A small folding quadcopter needs the upper half of its body, which closes four arm hinges and holds the battery in. In mm from the ground under the craft's middle (z up, nose −y), it meets the lower half at z 19.8 and sits on four 3.3 bosses at (±20.3, ±27) that end at z 22.7; each arm, 6 wide with its top at z 21.95, must stop at 31° from crosswise and stay there against 0.9 N mm in flight and 2.4 N mm from a stalled motor, and again 119° further in, by a sprung ridge (0.65 high, 3.2 N/mm) 2.6 to 3.6 behind its pivot. A canopy with 4 wide hooks at y −37.4 and 28.6 sits at z 25, a trim at z 24, and the battery passes below with its top at z 18.5, a 0.7 high catch facing rearward at y 34.9 and, from y 36.2 back, a 10.2 wide tab that stands up through the tail to z 25.8; a foot landing adds 100 N mm at a hinge, and 200,000 are needed yearly. Two 1.4 screws hold its nose to bosses at (±11.8, −31.4) that end at z 22.8. It keeps down the flight board (26 wide, top at z 21.3) at y 9.4 and the video board (top at z 19.6) at (±8.3, −30), carries a 4 × 4 foam from z 24 down to the barometer at (8.2, −1.5), and lets out warm air and the light of two lamps at (±11.6, 3.5). The canopy has four 1.2 pegs at (±5.5, −29) and (±4.5, 24), the trim four at (±12.9, 15.5) and (±12.2, 29).

The hinges set the shape. Over each arm I put a cheek from z 22 to 23.5, with a seat for the boss and a hexagonal collar for a 1.6 mm screw. The slot's wall is the open stop.

Two grooves 0.45 mm deep in the cheek's underside take the arm's ridge. The open one lies 5° beyond the stop, so the ridge never reaches its middle and keeps pushing the arm onto the stop. Between the grooves the ridge is pressed down 0.6 mm, about 1.9 N at 3.2 N/mm.

At the tail a 1 mm bulkhead comes down to z 18.7. It clears the battery's top by 0.2 mm and overlaps the catch by 0.5 mm. Two rails beside the tail's opening keep the battery from lifting.

ABS suits the thin walls and the catches for the canopy's hooks. It is injection moulded, parted at z 19.8, and the core rises into all four hinge slots, so no slides are needed.

The part in CadQuery (millimetres):

```python
"""Frame."""

import math
import cadquery as cq

WALL = 1
DRAFT = math.tan(math.radians(1))
RIB_DRAFT = math.tan(math.radians(0.6))
GAP = 0.1  # between neighbouring mouldings
LEAD_IN = 0.3
BARB = 0.4
BOW = "bow"  # marks the middle of an arc in an outline
PIVOT_X, PIVOT_Y = 20.3, 27
OPEN = 31  # the open arm's angle from crosswise
FOLD = 119
CORNERS = {"front left": (1, -1), "front right": (-1, -1), "rear left": (1, 1), "rear right": (-1, 1)}
BAND = 17.8
SEAM = 19.8
WAIST = 21.2
LEDGE = 24  # carries the trim
SEAT = 25  # carries the canopy
NOSE = [(0, -39.1, BOW), (10.8, -38.5), (15.3, -32.6), (15.9, -27), (15.9, -6.5)]
TAIL = [(15.9, 14.5), (13.9, 38.5, 6), (0, 39.2, BOW)]
HULL = [*NOSE, (15, 0), (15, 3.5), *TAIL]
SHOULDER = [*NOSE, (12.3, 0), (12.3, 3.5), *TAIL]
DECK = [(10.2, 16.2), (11.8, 19, 3), (10.1, 33.9, 2.2), (0, 34.4, BOW)]
PLINTH = [*NOSE, (12.3, 0), *DECK]
DECK_CROWN = (8, 26.9, 500, 70)  # y and z of the top, radius along, radius across
HATCH = (-26, 21.5)  # the frame is open under the canopy
WAIST_VENT = [(12.4, 0.4), (13.9, 0.4), (14.1, 7.2), (13.6, 7.2), (12.4, 3.6)]  # lets the warm air out, and a lamp's light
LAMP_WAY = (11, 13), (0.4, 5.2)  # from the lamp to that vent
CANOPY = [*NOSE, (12.3, 0), (8.6, 28.4), (6.8, 30.2), (0, 30.5, BOW)]
BEVEL_TOP = 30
PEG_D = 1.2
PEG_PLAY = 0.25
CANOPY_PEGS = [(s * x, y) for x, y in ((5.5, -29), (4.5, 24)) for s in (1, -1)]
HOOK_W = 4
HOOKS = [(-37.4, -1), (28.6, 1)]  # y of the catch's face, the way the barb points
TRIM_PEGS = [(s * x, y) for x, y in ((12.9, 15.5), (12.2, 29)) for s in (1, -1)]
LUG = [(12.8, 16.2), (24.4, 22.8), (25.5, 26.6), (24.3, 30.3), (21.2, 32.2), (12.8, 31.1)]
LUG_ROOF = 22
LUG_TOP = 23.5
LUG_BEVEL = 0.8
LUG_CREASE, LUG_CREASE_H = [(13.8, 19), (24, PIVOT_Y), (13.8, 30.3)], 0.45
LUG_POST_X, LUG_WINDOW_Y = 16.4, 22
BOSS_D, BOSS_SPIGOT = 3.3, 0.7
COLLAR_AF, COLLAR_H, COLLAR_RECESS, COLLAR_TURN, COLLAR_TAPER = 4.3, 0.6, 0.35, 20, 15
PIVOT_SCREW = (1.6, 5, 3.0, 1.33)  # thread, length, head across, head high
SMALL_SCREW = (1.4, 5, 2.7, 1.16)
NOSE_SCREWS = [(s * 11.8, -31.4) for s in (1, -1)]
NOSE_SCREW_Z = 23.8
ARM_W = 6
HUB_PLAY = 0.05  # to each cheek
HUB_R = 3.8
STOP_FROM = 2.8  # where the open stop begins to bear
NOSE_R = 3.7
RIDGE_H = 0.65
RIDGE_FLAT = 0.3
RIDGE_FLANK = 48
PRELOAD = 0.15  # the ridge is drawn so far into its groove's floor
GROOVE_H = RIDGE_H - HUB_PLAY - PRELOAD
GROOVE_LEAD = 5  # degrees that the open groove lies beyond the stop, so that its flank presses the arm onto the stop
BOARD_W = 26
BOARD_T = 0.8
BOARD_Z = 20.5
BOARD_TOP = BOARD_Z + BOARD_T
NOTCH_X = 12.1
HOLD_DOWN_Y = 9.4
BAROMETER_AT = (8.2, -1.5)
FOAM = (4, 4, 2.5)
VIDEO_Z = BAND + WALL
VIDEO_POST_X, VIDEO_FINGER_Y = 8.3, -30
PACK_W, PACK_Y, PACK_Z = 23, (-11, 38.4), (8.8, 18.5)
BAY_PLAY = 0.2
BAY_TOP = PACK_Z[1] + BAY_PLAY
TAB_W = 10.2
TAB_Y = 36.2
BULKHEAD_Y = TAB_Y - BAY_PLAY - WALL


def level(z):
    return cq.Workplane("XY", origin=(0, 0, z))


def whole(half):
    """A symmetric outline from its left half."""
    return [*half, *[(-x, *rest) for x, *rest in reversed(half) if x]]


def placed(corners, side, end):
    """A rear left outline, mirrored to another corner of the craft."""
    return [(side * x, end * y) for x, y in corners][:: side * end]


def outline(corners, z, inset=0):
    """A face through anticlockwise corners, moved inward by inset. A third value rounds a corner or bows an edge."""
    points = []
    for before, here, after in zip(corners[-1:] + corners, corners, corners[1:] + corners[:1]):
        a, b = (cq.Vector(p[1] - q[1], q[0] - p[0]).normalized() for p, q in ((before, here), (here, after)))
        points.append(cq.Vector(here[0], here[1], z) + (a + b) * (inset / (1 + a.dot(b))))
    kinds = [corner[2] if len(corner) > 2 else 0 for corner in corners]
    edges = []
    for k, point in enumerate(points):
        if kinds[k - 1] == BOW:
            edges.append(cq.Edge.makeThreePointArc(points[k - 2], points[k - 1], point))
        elif kinds[k] != BOW:
            edges.append(cq.Edge.makeLine(points[k - 1], point))
    face = cq.Face.makeFromWires(cq.Wire.assembleEdges(edges))
    for point, radius in zip(points, kinds):
        if radius and radius != BOW:
            corner = min(face.Vertices(), key=lambda v: (v.Center() - point).Length)
            face = face.fillet2D(radius - inset, [corner])
    return face


def rectangle(xs, ys):
    (x0, x1), (y0, y1) = sorted(xs), sorted(ys)
    return [(x0, y0), (x1, y0), (x1, y1), (x0, y1)]


def about(middle, width):
    return middle - width / 2, middle + width / 2


def lofted(faces):
    """A solid with straight flanks from outline to outline."""
    return cq.Workplane(obj=cq.Solid.makeLoft([face.outerWire() for face in faces], True))


def prism(corners, root, tip, inset=0, slope=0):
    """An outline extruded from height root to height tip, narrowing by the slope of its draft."""
    if slope:
        return lofted([outline(corners, root, inset), outline(corners, tip, inset + slope * abs(tip - root))])
    return cq.Workplane(obj=cq.Solid.extrudeLinear(outline(corners, root, inset), cq.Vector(0, 0, tip - root)))


def block(xs, ys, zs):
    return prism(rectangle(xs, ys), *zs)


def rib(xs, ys, root, tip):
    """A drafted rib with these sizes at its tip."""
    return prism(rectangle(xs, ys), tip, root, slope=-RIB_DRAFT)


def turned(profile, at):
    """A profile (radius, z) turned about an upright axis."""
    return cq.Workplane("XZ", origin=(*at, 0)).polyline(profile).close().revolve(360, (0, 0, 0), (0, 1, 0))


def crown(sizes):
    """All that lies under a roof which is curved both ways."""
    y, top, along, cross = sizes
    half, reach = 20, 48
    sections = []
    for step in (-reach, 0, reach):
        ridge = top - step**2 / (2 * along)
        eaves = ridge - half**2 / (2 * cross)
        section = (
            cq.Workplane("XZ", origin=(0, y + step, 0))
            .moveTo(-half, eaves)
            .threePointArc((0, ridge), (half, eaves))
            .lineTo(half, BAND)
            .lineTo(-half, BAND)
            .close()
        )
        sections.append(section.val())
    return cq.Workplane(obj=cq.Solid.makeLoft(sections))


PIVOTS = [(side * PIVOT_X, end * PIVOT_Y) for side, end in CORNERS.values()]


def heading(side, end, angle=OPEN):
    """The direction of an arm, in degrees from +x."""
    return end * angle if side > 0 else 180 - end * angle


def at_pivot(body, side, end, angle):
    """A body drawn at the origin, turned to an arm's direction and moved to its pivot."""
    return body.rotate((0, 0, 0), (0, 0, 1), heading(side, end, angle)).translate((side * PIVOT_X, end * PIVOT_Y, 0))


def lug_slot():
    """The room in which an arm swings. Its far wall is the open stop, and it opens into the body for the leads."""
    c, s = math.cos(math.radians(OPEN)), math.sin(math.radians(OPEN))
    way = cq.Vector(c, s)
    flank = cq.Vector(PIVOT_X, PIVOT_Y) + cq.Vector(-s, c) * (ARM_W / 2 + 0.02)
    near, far = flank + way * STOP_FROM, flank + way * 10
    inside = LUG[0][0] - 1
    return [
        (LUG_POST_X, LUG[0][1]),
        (far.x, LUG[0][1]),
        (far.x, far.y),
        (near.x, near.y),
        (PIVOT_X - 0.5, PIVOT_Y + HUB_R + 2 * GAP),
        (inside, LUG[-1][1] - WALL - 0.15),
        (inside, LUG_WINDOW_Y),
        (LUG_POST_X, LUG_WINDOW_Y),
    ]


def frame_body(wall=0):
    """The frame's outside without its lugs, or with wall the room inside it."""
    rows = ((HULL, SEAM), (HULL, WAIST - wall / 2), (SHOULDER, LEDGE - wall))
    body = lofted([outline(whole(half), z, wall + DRAFT * (z - SEAM)) for half, z in rows])
    return body.union(prism(whole(PLINTH), LEDGE - wall, SEAT - wall, wall + DRAFT * (LEDGE - wall - SEAM), DRAFT))


def upper_lug(side, end):
    rows = ((SEAM, 0), (LUG_TOP - LUG_BEVEL, 0.05), (LUG_TOP, LUG_BEVEL))
    lug = lofted([outline(placed(LUG, side, end), z, inset) for z, inset in rows])
    # A crease runs from the collar up to the body
    foot = [cq.Vector(x, y, LUG_TOP) for x, y in placed(LUG_CREASE, side, end)]
    peak = cq.Vector(side * LUG_CREASE[0][0], end * PIVOT_Y, LUG_TOP + LUG_CREASE_H)
    triangles = [foot, *[[a, b, peak] for a, b in zip(foot, foot[1:] + foot[:1])]]
    faces = [cq.Face.makeFromWires(cq.Wire.makePolygon(triangle, close=True)) for triangle in triangles]
    return lug.union(cq.Workplane(obj=cq.Solid.makeSolid(cq.Shell.makeShell(faces))))


def detent_ridge(base, high, start, end):
    """A ridge that runs along x from start to end."""
    foot = RIDGE_FLAT / 2 + high / math.tan(math.radians(RIDGE_FLANK))
    profile = [(-foot, base), (foot, base), (RIDGE_FLAT / 2, base + high), (-RIDGE_FLAT / 2, base + high)]
    return cq.Workplane("YZ", origin=(start, 0, 0)).polyline(profile).close().extrude(end - start)


roof = SEAT - WALL
recess, seat = TAB_W / 2 + BAY_PLAY, BOSS_D / 2 + 0.03
within = frame_body(WALL / 2)  # trims ribs and bosses inside the walls

frame = frame_body()
for side, end in CORNERS.values():
    frame = frame.union(upper_lug(side, end))
frame = frame.cut(frame_body(WALL))

# The dark deck round the canopy's tail
deck = (
    prism(whole(PLINTH), SEAT, BEVEL_TOP, DRAFT * (SEAT - SEAM), DRAFT)
    .intersect(crown(DECK_CROWN))
    .intersect(block((-20, 20), (DECK[0][1] + 1, PACK_Y[1]), (SEAT, BEVEL_TOP)))
    .cut(prism(whole(CANOPY), SEAT, BEVEL_TOP, 0, -DRAFT))
)
frame = frame.union(deck)
frame = frame.cut(prism(whole(CANOPY), roof - WALL, SEAT, WALL + 0.3).intersect(block((-20, 20), HATCH, (roof, SEAT))))

# The waist's two vents
for s in (1, -1):
    frame = frame.cut(prism(placed(WAIST_VENT, s, 1), SEAM, SEAT))
    frame = frame.cut(block([s * x for x in LAMP_WAY[0]], LAMP_WAY[1], (SEAM, LEDGE - WALL)))

# A shelf over the barometer carries its foam
frame = frame.union(block((BAROMETER_AT[0] - FOAM[0] / 2 - 0.4, BOARD_W / 2 - WALL), about(BAROMETER_AT[1], FOAM[1] + 0.8), (roof, SEAT)))

# Pivots: slot, collar, screw hole, spigot seat and two detent grooves
groove = detent_ridge(LUG_ROOF, GROOVE_H, -NOSE_R - GAP, -BOSS_D / 2 + 0.2)
collar = level(LUG_TOP).polygon(6, COLLAR_AF / math.cos(math.pi / 6)).extrude(COLLAR_H, taper=COLLAR_TAPER)
for side, end in CORNERS.values():
    frame = frame.cut(prism(placed(lug_slot(), side, end), SEAM, LUG_ROOF))
    for angle in (OPEN + GROOVE_LEAD, OPEN - FOLD):
        frame = frame.cut(at_pivot(groove, side, end, angle))
    frame = frame.union(at_pivot(collar, side, end, COLLAR_TURN))
frame = (
    frame.copyWorkplane(level(LUG_TOP + COLLAR_H))
    .pushPoints(PIVOTS)
    .cboreHole(PIVOT_SCREW[0] + 0.2, PIVOT_SCREW[2] + 0.1, COLLAR_RECESS, LUG_TOP - SEAM)
)
spigot = [(0, LUG_ROOF), (seat + LEAD_IN, LUG_ROOF), (seat, LUG_ROOF + LEAD_IN), (seat, LUG_ROOF + BOSS_SPIGOT), (0, LUG_ROOF + BOSS_SPIGOT)]
for at in PIVOTS:
    frame = frame.cut(turned(spigot, at))

# Nose screws, sunk under the canopy
bosses = (
    level(NOSE_SCREW_Z - WALL)
    .pushPoints(NOSE_SCREWS)
    .circle(SMALL_SCREW[2] / 2 + WALL)
    .extrude(SEAT - WALL / 2 - (NOSE_SCREW_Z - WALL))
)
frame = frame.union(bosses.intersect(within))
frame = (
    frame.copyWorkplane(level(SEAT))
    .pushPoints(NOSE_SCREWS)
    .cboreHole(SMALL_SCREW[0] + 0.2, SMALL_SCREW[2] + 0.2, SEAT - NOSE_SCREW_Z, SEAT - LUG_ROOF)
)

# Catches for the canopy's hooks, and holes for the pegs
for face, way in HOOKS:
    frame = frame.union(rib(about(0, HOOK_W + 1), (face + way * 0.05, face + way * (WALL + 0.05)), roof + 0.2, SEAM))
    frame = frame.cut(block(about(0, HOOK_W + 0.4), (face, face - way * (WALL + BARB + 0.4)), (roof, SEAT)))
for pegs, top in ((CANOPY_PEGS, SEAT), (TRIM_PEGS, LEDGE)):
    frame = frame.copyWorkplane(level(top)).pushPoints(pegs).hole(PEG_D + PEG_PLAY, WALL)

# Fingers on the two boards; the bulkhead that the battery's latch catches, and two unbroken rails over the battery
for s in (1, -1):
    frame = frame.union(rib(about(s * VIDEO_POST_X, WALL), about(VIDEO_FINGER_Y, 2), roof + 0.2, VIDEO_Z + BOARD_T))
    frame = frame.union(rib((s * NOTCH_X, s * HULL[-3][0]), about(HOLD_DOWN_Y, WALL), LEDGE, BOARD_TOP).intersect(within))
    frame = frame.union(rib((s * recess, s * (recess + WALL)), (HATCH[1] + GAP, PACK_Y[1]), roof + 0.2, SEAM).intersect(within))
    frame = frame.union(block((s * recess, s * (recess + WALL)), (HATCH[1] + GAP, BULKHEAD_Y), (BAY_TOP, SEAM)))
frame = frame.union(rib(about(0, 2 * HULL[-3][0]), (BULKHEAD_Y, BULKHEAD_Y + WALL), LEDGE, SEAM).intersect(within))
bulkhead = [
    (BULKHEAD_Y, SEAM),
    (BULKHEAD_Y, BAY_TOP),
    (BULKHEAD_Y + WALL - LEAD_IN, BAY_TOP),
    (BULKHEAD_Y + WALL, BAY_TOP + LEAD_IN),
    (BULKHEAD_Y + WALL, SEAM),
]
frame = frame.union(cq.Workplane("YZ").polyline(bulkhead).close().extrude(PACK_W / 2, both=True))
frame = frame.cut(prism(rectangle(about(0, 2 * recess), (BULKHEAD_Y + WALL, PACK_Y[1] + 3)), SEAM, SEAT, 0, -RIB_DRAFT))

result = frame
```
